- This ring closes the gap between a wafer chuck and the photomask above it, so that the space around the wafer can be pumped down for vacuum contact.
- Datum: chuck axis and the face that carries the wafer. The ring sits in a groove between diameters 102 and 108 mm. The groove's floor is 7 mm below the face, its outer rim 1 mm below.
- The mask comes down to 0.525 mm above the face in contact, and stands at 0.625 mm while aligning. The ring must touch it at both.
- Pressing it down may take 1 N at most, as only 10 N levels the wafer.
- Inside, pressure falls to 200 mbar absolute; outside is room air.
- Clips hang below the mask from 62 mm off its centre, and the chuck moves 5 mm each way.
- It meets near-UV light, nitrogen and isopropanol, and must not shed particles.
- One per machine, 40 a year.

At most 1 N round a ring of 108 mm calls for a thin, soft lip that bends; a solid cord would have to be squashed.

- The lip is 0.4 mm thick and flares outward to 108.8 mm. Room air gets under it and presses it on the mask when the inside is pumped.
- Its edge stands 1 mm above the face that carries the wafer, so it is bent by 0.475 mm in contact and still by 0.375 mm while aligning. The force is estimated below 1 N and must be tested.
- At 54.4 mm radius plus 5 mm of travel it stays clear of the clips.
- The foot is 2.8 mm wide and 4.5 mm high. Its bore is 0.6 mm smaller than the chuck's 102 mm, so it grips by stretch, and glue holds it too.
- Foot and stem fill 14.1 of the groove's 18 mm², which leaves the rubber somewhere to go.

Silicone stands the UV and the wiping. It is pressed in a two-part mould that parts at the lip's edge, and is soft enough to spring out past the 1.8 mm undercut above the foot.

The part in CadQuery (millimetres):

```python
"""Seal lip. Z is the chuck's axis, and the face that carries the wafer lies at Z = 163."""

import cadquery as cq

CHUCK_TOP = 163
CHUCK_FACE = 102
CHUCK_SEAT = 156
LIP_BORE, LIP_STEM, LIP_FOOT, LIP_NECK, LIP_EDGE = CHUCK_FACE / 2 - 0.3, 51.7, (53.5, CHUCK_SEAT + 4.5), CHUCK_TOP - 1, (54.4, CHUCK_TOP + 0.7)
LIP_SECTION = [(LIP_BORE, CHUCK_SEAT), (LIP_FOOT[0], CHUCK_SEAT), LIP_FOOT, (LIP_STEM, LIP_FOOT[1]), (LIP_STEM, LIP_NECK), LIP_EDGE,
               (LIP_EDGE[0], CHUCK_TOP + 1), (LIP_EDGE[0] - 0.3, CHUCK_TOP + 1), (LIP_BORE, LIP_NECK - 0.1)]

# The section is (radius, height), revolved about Z
result = cq.Workplane("XZ").polyline(LIP_SECTION).close().revolve(360, (0, 0, 0), (0, 1, 0))
```
